A folding drone's arm swings in this bracket on a frame beam. The same part serves rear left and, upside down, front left: 2,400 a year. Datum: pivot axis at the arm's mid-height; x along the beam, y inboard, z up.

- Beam: outer face y = 53, z = 8 to 64; M6 bolts at x = −48 and 28, z = 18 and 54.
- Arm: 56 mm high at the pivot; open 52° outboard of +x, folding to −x.
- Arm and latch lever turn on vertical 8 × 70 mm shoulder screws with 1.6 mm end washers. The lever's is at (38.7, 25.2); it must stop after opening 25°.
- An eccentric stop pin at (46.8, 10.8) has a 14 mm upper and a 6 mm lower journal.
- Four leads and an 8 mm hose pass into the arm.
- Load: 320 N vertically, 682 mm along the arm.
- Spray and washing.

The load makes 220 N m at the pivot. Two cheeks about 62 mm apart turn that into 3.5 kN each. Under the washers a cheek is about 5 mm thick, so an 8 mm pin bears at some 87 MPa. That suits A380, and die casting gives cheeks, foot and ribs in one piece at this volume.

The 7 mm foot spreads the load over four bolts. Five webs and three inner braces stiffen its joint with the cheeks, and two gussets brace it from behind, under the beam. Their draft leaves a gap to the beam of 0.1 mm at the root and 0.5 mm at the tip. The foot's bolt holes narrow to 6.6 mm and give the M6 bolts 0.3 mm of play each way, so the foot is pushed until the gussets' roots bear on the beam, and then the bolts are tightened. The cable window ends at z = 6, just clear of the beam's lower edge at 8.

A wall between the cheeks stops the open lever. The cheeks taper for the die. Their pin holes are reamed in line afterwards, because a cast hole would let the arm tilt. Spot faces set the 66.8 mm grip that the shoulder screws and washers need.

The part in CadQuery (millimetres):

```python
"""Corner fork left."""

import math
import cadquery as cq

BEAM_W = 28
BEAM_H = 56
FRAME_X, FRAME_Y = 242, 175                     # outer faces
CROSS_X = FRAME_X - BEAM_W / 2
PORT_Z = 18
HINGE_X, HINGE_Y = 200, 228
ARM_STEP = 36                                   # front arms lie this far above the frame's middle, rear arms below
ARM_ANGLE = 52
FORK_BACK, FOOT_T = HINGE_Y - FRAME_Y, 7
FORK_FACE = FORK_BACK - FOOT_T
FORK_GAP, FORK_HALF, FORK_SEAT = 27.5, 34.5, 33.4   # half heights at the foot; the seats of bolt and nut
CORNER_BOLTS = (152, CROSS_X)
LATCH_Y, LEVER_X, LATCH_X = 46, 4, 33.5         # the lever's pin and the socket's latch pin stand in one line
HINGE_BORE = 8.03
LATCH_PIN = 8
EAR_R = 7.5
BUFFER_D = 12
BUFFER_SQUEEZE = 0.25
STOP_X, STOP_Y = LATCH_X - EAR_R - BUFFER_D / 2 + BUFFER_SQUEEZE, LATCH_Y + (LATCH_PIN - BUFFER_D) / 2
STOP_THROW, STOP_HEAD, STOP_TAIL, STOP_FLOOR, STOP_PLAY = 0.5, 14, 6, -28.4, 0.03   # the stop pin is an eccentric that sets the squeeze
FORK_SEAT_D = 17
LEVER_T = 6
LEVER_OPEN = 25
LEVER_IN = LATCH_Y + LATCH_PIN / 2


def tan(degrees):
    return math.tan(math.radians(degrees))


def pin(points, z, d, length):
    """Round tools at one or more places, up or down from z."""
    return cq.Workplane("XY", origin=(0, 0, z)).pushPoints(points).circle(d / 2).extrude(length)


def outline(points, radius=0):
    """A sketch from (x, y) or (x, y, corner radius) points."""
    sketch = cq.Sketch().polygon([p[:2] for p in [*points, points[0]]])
    for p in points:
        if r := (p[2] if len(p) > 2 else radius):
            corner = cq.selectors.NearestToPointSelector((p[0], p[1], 0))
            sketch = sketch.vertices(corner).fillet(r).reset()
    return sketch


def rib(side_view, taper):
    """A drafted web: what its side view (y, z) and its plan (x, y), each extruded right through, have in common."""
    side = cq.Workplane("YZ").polyline(side_view).close().extrude(300, both=True)
    return side.intersect(cq.Workplane("XY").polyline(taper).close().extrude(300, both=True))


def on_fork(x, y):
    """A point of the open arm, seen in the fork."""
    a = math.radians(ARM_ANGLE)
    return x * math.cos(a) + y * math.sin(a), y * math.cos(a) - x * math.sin(a)


pivot, lever, stop = on_fork(0, 0), on_fork(LEVER_X, LATCH_Y), on_fork(STOP_X, STOP_Y - STOP_THROW)
STOP_SPOT = STOP_HEAD - 0.5
FORK_BOLTS = [(x - HINGE_X, ARM_STEP + z) for x in CORNER_BOLTS for z in (PORT_Z, -PORT_Z)]
FORK_WINDOW = (-2, 22, -17, 6)                  # the arm's cables pass here

# Corner of the frame: a foot on the side beam and two cheeks round the pivot, which is the origin.
left, right, end, top = -60, 61, FRAME_X - HINGE_X, ARM_STEP + 37
seat, reach = ARM_STEP - BEAM_H / 2, 110
back_of_lever = LEVER_IN - LATCH_Y + LEVER_T + 0.03
swing = math.radians(ARM_ANGLE - LEVER_OPEN)
wall_y = lever[1] + (back_of_lever - (55 - lever[0]) * math.sin(swing)) / math.cos(swing)

cheek = [(FORK_FACE, FORK_GAP), (FORK_FACE, FORK_HALF), (FORK_FACE - reach, FORK_HALF - reach * tan(0.5)), (FORK_FACE - reach, FORK_GAP + reach * tan(1))]
plan = [(left + 0.5, FORK_FACE + 1), (right - 0.5, FORK_FACE + 1), (58, 4, 12), (53, -31, 6), (18, -58.5, 6), (-24, -20, 20), (left + 0.8, 33, 8)]
fork = (
    cq.Workplane("YZ").polyline(cheek).close().extrude(80, both=True)
    .intersect(cq.Workplane("XY").placeSketch(outline(plan)).extrude(40, both=True))
    .mirror("XY", union=True)
)

foot = [(left - 1, -FORK_HALF - 1), (right + 1, -FORK_HALF - 1), (right + 1, FORK_HALF + 1), (end + 1, FORK_HALF + 1), (end + 1, top), (left - 1, top)]
fork = fork.union(cq.Workplane("XZ", origin=(0, FORK_BACK, 0)).placeSketch(outline(foot, 1.5)).extrude(FOOT_T, taper=2))

# the open lever stops on this wall
wall_x = 55 - (FORK_FACE - wall_y) * tan(1.5)
fork = fork.union(
    cq.Workplane("XZ", origin=(0, FORK_FACE, 0))
    .center((wall_x + 60) / 2, 0)
    .rect(60 - wall_x, 2 * (FORK_GAP + 2))
    .extrude(FORK_FACE - wall_y, taper=1.5)
)

web = rib([(FORK_FACE + 1, FORK_HALF - 2), (FORK_FACE + 1, top - 2), (FORK_FACE - 10, top - 3), (FORK_FACE - 20, top - 14), (FORK_FACE - 21, FORK_HALF - 2)],
          [(-2.2, FORK_FACE + 1), (2.2, FORK_FACE + 1), (1.6, FORK_FACE - 22), (-1.6, FORK_FACE - 22)])
gusset = rib([(FORK_BACK - 1, seat - 0.05), (FORK_BACK + 25, seat - 0.5), (FORK_BACK + 25, seat - 6), (FORK_BACK - 1, 1 - FORK_HALF)],
             [(-2.4, FORK_BACK - 1), (2.4, FORK_BACK - 1), (1.8, FORK_BACK + 26), (-1.8, FORK_BACK + 26)])   # its root bears on the beam, once the play in the bolt holes is taken up
brace = rib([(FORK_FACE + 1, -FORK_GAP - 2), (FORK_FACE + 1, FORK_GAP + 2), (FORK_FACE - 11.5, FORK_GAP + 2), (FORK_FACE - 11.5, 3), (FORK_FACE - 4, -FORK_GAP - 2)],
            [(-2.9, FORK_FACE + 1), (2.9, FORK_FACE + 1), (2.55, FORK_FACE - 12), (-2.55, FORK_FACE - 12)])   # leads the thrust's moment to the bolts
for shape, places in ((web, range(-38, 19, 14)), (gusset, (27, 39)), (brace, (-56.5, -39, -25))):
    for x in places:
        fork = fork.union(shape.translate((x, 0, 0)))

# window and bolt holes narrow towards the beam; this plane's coordinates are (z, x)
foot_face = cq.Workplane("ZX", origin=(0, FORK_FACE, 0))
x0, x1, z0, z1 = FORK_WINDOW
window = outline([(z0, x0), (z1, x0), (z1, x1), (z0, x1)], 5)
fork = fork.cut(foot_face.placeSketch(window).extrude(FOOT_T, taper=3))
fork = fork.cut(foot_face.pushPoints([(z, x) for x, z in FORK_BOLTS]).circle(7 / 2).extrude(FOOT_T, taper=1.5))

result = (
    fork
    .cut(pin([pivot, lever], -40, HINGE_BORE, 80))
    .cut(pin([stop], 0, STOP_HEAD + STOP_PLAY, 40))
    .cut(pin([stop], 0, STOP_SPOT, STOP_FLOOR))
    .cut(pin([stop], 0, STOP_TAIL + STOP_PLAY, -40))
    .cut(pin([pivot, lever], FORK_SEAT, FORK_SEAT_D, 5))
    .cut(pin([pivot, lever], -FORK_SEAT, FORK_SEAT_D, -5))
    .cut(pin([stop], -FORK_SEAT, FORK_SEAT_D, -5))
)
```
